A ladder-shaped vehicle frame twists when one front wheel carries the whole front load, and this cross piece must resist that twist, up to 5 kN m about its own axis. It spans the 1,742 mm between the inner faces of two side rails, each with 112 mm of free height between its flanges, which reach 46 mm inward from those faces, and passes through two upright 8 mm plates 300 mm either side of the middle, whose holes will be cut to suit it. The finished frame is dipped whole in molten zinc and then lives outdoors in mud; one frame is built a year.

Torsion calls for a closed section. An open folded channel of 4 mm sheet would be stressed far past yield by 5 kN m. A round tube of 100 x 4 mm fits the 112 mm between the flanges with 6 mm to spare above and below. Its shear stress is 5,000,000 / (2 x 7,240 mm² x 4 mm) = 86 MPa, comfortable for S355 in the plain tube. At the edges of the 20 mm holes described below, the peak is at least four times that, about 345 MPa, which is practically at yield. The steel bears that now and then, but a full twist repeated often would start cracks there, so the edges are deburred before dipping and looked over each season.

The tube is sawn square to 1,742 mm from precision tube in normalised E355, which yields at the same 355 MPa; structural tube in S355 comes as 101.6 mm, not 100. It is welded to both rails and both plates. At the rails a torch can't enter the 6 mm slots above and below the tube, so each end is welded over its front and rear quarters only. That is 157 mm of weld with a 3 mm throat, stressed to 5,000,000 / (157 x 3 x 50) = 212 MPa, under the 240 MPa or so that a fillet weld in such steel may bear. That holds for a twist now and then; like the hole edges, the ends of these welds would crack under a full twist repeated often, and they are looked over with them. The seams left unwelded are too tight for zinc to coat and would rust, so they are filled with sealant after dipping, through a thin nozzle. The rails close its ends, and a sealed tube can burst in the zinc bath. So a 20 mm hole goes through both walls 70 mm from each end, set upright, to let zinc in and out and later to drain water.

The model, in CadQuery:

```python
"""Torsion tube. From rail to rail: it takes the frame's twist when one front wheel carries the whole front load.

Drawn along z from one end; in the frame it lies level from rail to rail, with y up."""

import cadquery as cq

RAIL_Y = 875


def round_tube(d, wall, length):
    return cq.Workplane("XY").circle(d / 2).circle(d / 2 - wall).extrude(length)


CHANNEL_T = 4
RAIL_INNER = RAIL_Y - CHANNEL_T
TORSION_D = 100
TORSION_WALL = 4

holes = (
    cq.Workplane("XZ")
    .pushPoints([(0, 70), (0, 2 * RAIL_INNER - 70)])
    .circle(20 / 2)
    .extrude(TORSION_D / 2, both=True)
)  # the zinc runs in and out here

result = round_tube(TORSION_D, TORSION_WALL, 2 * RAIL_INNER).cut(holes)
```
